Two M8 socket screws clamp the carbon shank of a prosthetic foot from behind, and each needs something under its head to protect the laminate. The datum is the screw's axis on the shank's rear face. There the hole is 8.6 mm, opening to 9.4 mm at the surface; the shank's top edge is 12.5 mm from the upper screw, and the other screw is 38.5 mm away. A 2.5 mm slit runs into the lower hole.

The head is 13 mm across and 8 mm high, and the preload is 13.75 kN. Trousers and the foot's cover rub against this spot, which gets rain and sweat. At two per foot, the yearly need is 2,400.

A bare screw head would bear on only about 63 mm² of laminate, at 217 MPa. A 21 mm washer bears on about 257 mm² and brings that down to 53 MPa, while its edge stays 2 mm inside the shank's top. It also bridges the slit at the lower hole.

I make it a cup. The 13.5 mm bore takes the head with 0.25 mm all round, and the 3 mm floor and 11 mm height put the head flush with the rim. The tall wall stiffens the floor, and a 3 mm outer round leaves nothing for cloth to catch on.

Stainless 303 turns freely and copes with splashes. At 2,400 a year the washer is turned and drilled from bar, parted off and faced on its seat, without press tools. The sharp edges at the seat and the bore's mouth are broken by 0.3 mm.

The model, in FreeCAD:

```python
"""Dome washer."""

import FreeCAD as App
import Part
from FreeCAD import Vector

SCREW_HOLE = 8.6
CUP_D, CUP_H, CUP_ROUND = 21, 11, 3
CUP_BORE, CUP_FLOOR, CUP_BREAK = 13.5, 3, 0.3

cup = Part.makeCylinder(CUP_D / 2, CUP_H)
cup = cup.makeFillet(CUP_ROUND, [e for e in cup.Edges if abs(e.CenterOfMass.z - CUP_H) < 1e-4])
cup = cup.cut(Part.makeCylinder(SCREW_HOLE / 2, CUP_H))
cup = cup.cut(Part.makeCylinder(CUP_BORE / 2, CUP_H - CUP_FLOOR, Vector(0, 0, CUP_FLOOR)))

bottom = [e for e in cup.Edges if abs(e.CenterOfMass.z) < 1e-4]
mouth = [
    e for e in cup.Edges
    if abs(e.CenterOfMass.z - CUP_H) < 1e-4 and abs(e.Curve.Radius - CUP_BORE / 2) < 1e-4
]
cup = cup.makeChamfer(CUP_BREAK, bottom + mouth)

result = cup
Part.show(result)
```
